A servo motor hangs on its machine by this part, which also carries the front bearing and the shaft seal. Datum: the mounting face, z = 0, on the shaft axis, z running back.

Requirements:
- Machine: 180 mm square face, 114.3 mm pilot bore, four M12 screws on a 200 mm circle at 45°. Nothing else may touch the machine face.
- Motor housing: face at z = 20, bore 165 mm, eight M8 threads at (±79, ±47) and (±47, ±79).
- Ball bearing 45 x 85 x 19, z = 10 to 29, clamped from behind by a ring with six M4 threads on a 93 mm circle.
- A circlip in front of the bearing turns with lugs 55 mm across.
- Lip seal 62 mm outside, 8 wide, z = -2 to 6.
- Bearing load 1,935 N radially and up to 790 N axially; motor torque 96 N m.
- Coolant jets must not get in.
- 3,000 a year.

Milling this from plate would waste most of a 2.9 kg block, so it is a gravity die casting in A356, turned from both sides so that pilot, spigot, seal and bearing seats run true.

The pilot is 114.28 mm and 4 mm high. The M8 heads sink 9.5 mm, which leaves them 1.5 mm below the face. The bearing hub ends at z = 28.7, 0.3 mm short of the bearing, so the clamp ring presses on the bearing and not on the hub. Behind the seal the bore is 58 mm, wide enough to pass the circlip's lugs, which turn in a 77 mm relief.

A 7 mm spigot enters the housing. Its groove is 1.6 mm deep for a 2 mm O-ring, a 20% squeeze. The M4 screws lead inside, so each has a 7.8 mm counterbore for a bonded sealing washer.

Pockets in front and a ribbed hollow behind take the bulk out of the 20 mm plate, with drafted walls so that the die opens.

The part in build123d (millimetres):

```python
"""Front flange."""

import math
from functools import cache
from build123d import *

CUT = Mode.SUBTRACT
ON_BASE = (Align.CENTER, Align.CENTER, Align.MIN)
LEAD_IN = 0.5
FLANGE_STOCK = 1
CLEAR = {3: 3.4, 4: 4.5, 5: 5.5, 6: 6.6, 8: 9}


def slope(degrees):
    return math.tan(math.radians(degrees))


def circle_of(diameter, count, start=0):
    angles = [math.radians(start + 360 * k / count) for k in range(count)]
    return [(diameter / 2 * math.cos(a), diameter / 2 * math.sin(a)) for a in angles]


def turned_by(degrees, points):
    c, s = math.cos(math.radians(degrees)), math.sin(math.radians(degrees))
    return [(x * c - y * s, x * s + y * c, *rest) for x, y, *rest in points]


def mirrored(points):
    """The points, then their mirror images across x = 0 on the way back."""
    return [*points, *[(-x, *rest) for x, *rest in reversed(points) if x]]


FRAME = 180
FLANGE_T, FLANGE_CORNER_D, FLANGE_DRAFT = 20, 233, 2
PILOT_D, PILOT_H = 114.28, 4
DISH_D, DISH_Z = 104.6, -3
MOUNT_D, MOUNT_HOLES = 13.5, circle_of(200, 4, 45)
TIE_NEAR, TIE_FAR = 47, 79
TIE_HOLES = [p for k in range(4) for p in turned_by(90 * k, [(TIE_FAR, TIE_NEAR), (TIE_NEAR, TIE_FAR)])]
TIE_SINK_D, TIE_SINK = 14, 9.5
RECESS_IN, RECESS_OUT, RECESS_DEPTH, RECESS_RIB, RECESS_RIB_Z = 64.5, 79.3, 7, 7, 2.5
POCKET_IN, POCKET_OUT, POCKET_FLOOR, POCKET_RIB, POCKET_BOSS_D = 34.8, 48.8, 4, 7, 10.5
RETAINER_PCD, RETAINER_SINK_D, RETAINER_SEAT = 93, 7.8, 1.5
RETAINER_HOLES = circle_of(RETAINER_PCD, 6, 90)
SEAL_D, SEAL_Z, SEAL_W, SEAL_LIP_D = 62, -2, 8, 58  # lip seal DIN 3760, 45 x 62 x 8; the bore behind it clears the circlip's lugs
FRONT_BEARING, FRONT_BEARING_Z = (45, 85, 19), 10  # 6209: bore, outside, width
FRONT_RELIEF_D, FRONT_RELIEF_Z = 77, 8
FRONT_HUB_D, FRONT_HUB_END = 103, 28.7  # 0.3 short of the bearing, so that the retainer clamps its ring
STATOR_SEAT = 165
SPIGOT_PLAY, SPIGOT_L, SPIGOT_IN = 0.04, 7, 78
RING_GROOVE_W = 2.65
RING_GROOVE_DEPTH = 1.6
RING_LAND = 2


def outline(points, plane=Plane.XY):
    """A face through (x, y) corners; a third number rounds that corner."""
    with BuildSketch(plane) as face:
        Polygon(*[p[:2] for p in points], align=None)
        for x, y, *radius in points:
            if radius:
                fillet(face.vertices().sort_by_distance((x, y, 0))[0], radius[0])
    return face.sketch


def spin(points, mode=Mode.ADD):
    """Revolves a half section of (radius, z) corners."""
    revolve(outline(points, Plane.XZ), Axis.Z, mode=mode)


def pins(spots, diameter, start, end, mode=Mode.ADD, draft=0, plane=Plane.XY):
    """Round bosses or holes from start to end above the plane, narrowing by the draft."""
    length = abs(end - start)
    with Locations(*[plane.location * Location((x, y, start), (0 if end > start else 180, 0, 0)) for x, y in spots]):
        if draft:
            Cone(diameter / 2, diameter / 2 - length * slope(draft), length, align=ON_BASE, mode=mode)
        else:
            Cylinder(diameter / 2, length, align=ON_BASE, mode=mode)


def holes(spots, diameter, start, end, draft=0, plane=Plane.XY):
    pins(spots, diameter, start, end, CUT, draft, plane)


def prism(points, start, end, mode=Mode.ADD, plane=Plane.XY):
    extrude(outline(points, plane.offset(start)), amount=end - start, dir=plane.z_dir, mode=mode)


def ribs(section, count, start, inner, outer, mode=Mode.ADD):
    """Radial ribs of a half section (width, z), from one radius to the other."""
    with BuildPart() as rib:
        prism(mirrored(section), inner, outer, plane=Plane.YZ)
    with PolarLocations(0, count, start):
        add(rib.part, mode=mode)


def ring_groove(seat, z):
    """The O-ring's groove in a spigot, from z back."""
    floor = seat / 2 - RING_GROOVE_DEPTH
    spin([(floor, z), (seat / 2 + 1, z), (seat / 2 + 1, z + RING_GROOVE_W), (floor, z + RING_GROOVE_W)], CUT)


def flange_rim(z):
    less = (FLANGE_T + FLANGE_STOCK - z) * slope(FLANGE_DRAFT)
    with BuildSketch(Plane.XY.offset(z)) as rim:
        Rectangle(FRAME - 2 * less, FRAME - 2 * less)
        Circle(FLANGE_CORNER_D / 2 - less, mode=Mode.INTERSECT)
        fillet(rim.vertices(), 9)
    return rim.sketch


def flange_recess():
    """The outer ring recess, with eight low ribs across it."""
    with BuildPart() as recess:
        spin([(RECESS_IN - 0.1, -2), (RECESS_OUT + 0.1, -2), (RECESS_OUT - 0.4, RECESS_DEPTH, 1.5), (RECESS_IN + 0.4, RECESS_DEPTH, 1.5)])
        ribs([(RECESS_RIB / 2 + 0.3, RECESS_DEPTH + 1), (RECESS_RIB / 2, RECESS_RIB_Z, 1.2)], 8, 0, RECESS_IN - 3, RECESS_OUT + 3, CUT)
    return recess.part


def flange_pockets():
    """Six pockets round the seal, between the ribs that carry the retainer's screws."""
    top = -PILOT_H - 2
    with BuildPart() as pockets:
        spin([(POCKET_IN - 0.15, top), (POCKET_OUT + 0.15, top), (POCKET_OUT - 0.4, POCKET_FLOOR, 1.2), (POCKET_IN + 0.4, POCKET_FLOOR, 1.2)])
        ribs([(POCKET_RIB / 2 + 0.4, POCKET_FLOOR + 1), (POCKET_RIB / 2 - 0.2, top - 1)], 6, 90, POCKET_IN - 3, RETAINER_PCD / 2, CUT)
        holes(RETAINER_HOLES, POCKET_BOSS_D + 0.8, POCKET_FLOOR + 1, top - 1, draft=3)
    return pockets.part


def flange_hollow():
    """Cored out behind, between hub and spigot, with eight ribs."""
    hub, top, floor = FRONT_HUB_D / 2, FRONT_HUB_END + 2, RECESS_DEPTH + 4
    with BuildPart() as hollow:
        spin([(hub - 0.1, top), (hub + 1, 4.5, 2), (RECESS_IN - 4.2, 4.5, 2), (RECESS_IN - 3.8, floor, 2), (SPIGOT_IN - 0.7, floor, 2), (SPIGOT_IN + 0.1, top)])
        ribs([(2.3, 3), (1.6, FLANGE_T - 1, 1)], 8, 0, hub - 3, SPIGOT_IN + 3, CUT)
    return hollow.part


@cache
def flange_casting():
    back, nose = FLANGE_T + FLANGE_STOCK, -PILOT_H - FLANGE_STOCK
    pilot, spigot, seal, seat = PILOT_D / 2 + FLANGE_STOCK, STATOR_SEAT / 2 + FLANGE_STOCK, SEAL_LIP_D / 2 - FLANGE_STOCK, FRONT_BEARING[1] / 2 - FLANGE_STOCK
    with BuildPart() as casting:
        loft([flange_rim(-FLANGE_STOCK), flange_rim(back)], ruled=True)
        spin([(0, nose), (pilot, nose), (pilot + 0.3, 0), (0, 0)])
        spin([(0, back), (spigot + 0.3, back), (spigot, FLANGE_T + SPIGOT_L + FLANGE_STOCK), (SPIGOT_IN - 3, FLANGE_T + SPIGOT_L + FLANGE_STOCK),
              (SPIGOT_IN - 4, FRONT_HUB_END + FLANGE_STOCK), (0, FRONT_HUB_END + FLANGE_STOCK)])
        spin([(0, nose), (SEAL_D / 2 - FLANGE_STOCK, nose), (SEAL_D / 2 - FLANGE_STOCK - 0.4, SEAL_Z + SEAL_W - FLANGE_STOCK), (seal - 0.1, SEAL_Z + SEAL_W - FLANGE_STOCK),
              (seal, FRONT_BEARING_Z + FLANGE_STOCK), (seat - 0.6, FRONT_BEARING_Z + FLANGE_STOCK, 1), (seat, FRONT_HUB_END + 1.5), (0, FRONT_HUB_END + 1.5)], CUT)
        add([flange_recess(), flange_pockets(), flange_hollow()], mode=CUT)
        holes(MOUNT_HOLES, MOUNT_D - 1, -FLANGE_STOCK, back, draft=2)
        holes(TIE_HOLES, TIE_SINK_D - 1, -FLANGE_STOCK, TIE_SINK - FLANGE_STOCK, draft=3)
        holes(TIE_HOLES, CLEAR[8] - 1, TIE_SINK - FLANGE_STOCK, back, draft=3)
    return casting.part


SPIGOT_R = (STATOR_SEAT - SPIGOT_PLAY) / 2
FLANGE_FACE = [(DISH_D / 2, -PILOT_H), (PILOT_D / 2 - LEAD_IN, -PILOT_H), (PILOT_D / 2, -PILOT_H + LEAD_IN), (PILOT_D / 2, 0)]
FLANGE_SPIGOT = [(SPIGOT_R - LEAD_IN, FLANGE_T + SPIGOT_L), (SPIGOT_R, FLANGE_T + SPIGOT_L - LEAD_IN), (SPIGOT_R, FLANGE_T)]
FLANGE_BORE = [(FRONT_BEARING[1] / 2 + LEAD_IN, FRONT_HUB_END), (FRONT_BEARING[1] / 2, FRONT_HUB_END - LEAD_IN), (FRONT_BEARING[1] / 2, FRONT_BEARING_Z),
               (FRONT_RELIEF_D / 2, FRONT_BEARING_Z), (FRONT_RELIEF_D / 2, FRONT_RELIEF_Z), (SEAL_LIP_D / 2, FRONT_RELIEF_Z), (SEAL_LIP_D / 2, SEAL_Z + SEAL_W)]
SEAL_BORE = [(SEAL_D / 2 + LEAD_IN, DISH_Z), (SEAL_D / 2, DISH_Z + LEAD_IN), (SEAL_D / 2, SEAL_Z + SEAL_W)]
FRONT_RING_Z = FLANGE_T + RING_LAND

far, step = FLANGE_CORNER_D, SPIGOT_IN - 10
with BuildPart() as flange:
    add(flange_casting())
    spin([(0, -10), (0, DISH_Z), (DISH_D / 2, DISH_Z), *FLANGE_FACE, (far, 0), (far, -10)], CUT)
    spin([(step, 40), (step, FLANGE_T + SPIGOT_L), *FLANGE_SPIGOT, (far, FLANGE_T), (far, 40)], CUT)
    spin([(0, 40), (step, 40), (step, FRONT_HUB_END), *FLANGE_BORE, *reversed(SEAL_BORE), (0, DISH_Z)], CUT)
    ring_groove(STATOR_SEAT, FRONT_RING_Z)
    holes(MOUNT_HOLES, MOUNT_D, 0, FLANGE_T)
    holes(TIE_HOLES, CLEAR[8], 0, FLANGE_T)
    holes(TIE_HOLES, TIE_SINK_D, 0, TIE_SINK)
    holes(RETAINER_HOLES, CLEAR[4], DISH_Z, FRONT_HUB_END)
    holes(RETAINER_HOLES, RETAINER_SINK_D, DISH_Z, RETAINER_SEAT)

result = flange.part
```
